- Keeps thin bearings at their distance on a hollow gear tube in a robot's wrist.
- Tube: Ø110. The bearings are 8 mm wide; their inner rings reach Ø116 and must be touched nowhere else.
- Gaps to fill along the tube: 30 mm between the two bearings, and again 30 mm between the second bearing and the nose of a gear flange, Ø115.
- Between the two bearings, the hub round them has a rib, also 30 mm wide; their outer rings sit against its two sides.
- The parts round it turn at another speed, and leave a bore of Ø117 at the narrowest.
- Eight M4 screws clamp the whole stack, with about 48 kN.
- Runs in grease.
- Two in each wrist: 800 a year.

Both gaps are 30 mm, so one piece serves twice. It is a plain sleeve that carries the clamping force along the stack, through the inner rings.

The bore is 110.1 mm, to slide over the tube. The outside is 115 mm: inside the inner ring's 116, so it never rubs on the bearing's outer part, and 1 mm clear of the bore that turns round it. That leaves a wall of 2.45 mm. With 0.3 mm chamfers the end faces measure about 650 mm², so 48 kN presses them with 73 MPa, which plain C45 bears without hardening.

What counts is length, and ends that are parallel, since a wedge would tilt the thin rings. Between the bearings the length must match the hub's rib: with a shorter sleeve the screws would squeeze the balls, and a longer one would leave the tube end play. Turning from tube comes only within a few hundredths of that. So the two sleeves of a wrist are turned slightly long, then ground together, with parallel ends, to the measured width of their hub's rib, within 0.01 mm.

CAD program (build123d, mm):

```python
"""Middle spacer."""

from build123d import *

LEAD_IN = 0.5
THIN = 8
J5_BEARING = 110
MIDDLE_Z = (54, 92)


def broken(profile):
    """A half section of (diameter, z) or (diameter, z, chamfer) as points (radius, z)."""
    points = [Vector(p[0] / 2, p[1]) for p in profile]
    cut = []
    for before, at, after, given in zip(points[-1:] + points, points, points[1:] + points[:1], profile):
        cut += [at + (other - at).normalized() * given[2] for other in (before, after)] if len(given) > 2 else [at]
    return [(p.X, p.Y) for p in cut]


def half_section(profile):
    with BuildSketch(Plane.XZ) as sketch:
        with BuildLine():
            Polyline(*broken(list(profile)), close=True)
        make_face()
    return sketch.sketch


def sleeve(bore, d, start, end, edge=LEAD_IN):
    return [(bore, start, edge), (d, start, edge), (d, end, edge), (bore, end, edge)]


MIDDLE_SPACER = sleeve(J5_BEARING + 0.1, J5_BEARING + 5, 0, MIDDLE_Z[1] - MIDDLE_Z[0] - THIN, 0.3)
profile = MIDDLE_SPACER

with BuildPart() as body:
    revolve(half_section(profile), Axis.Z)

result = body.part
```
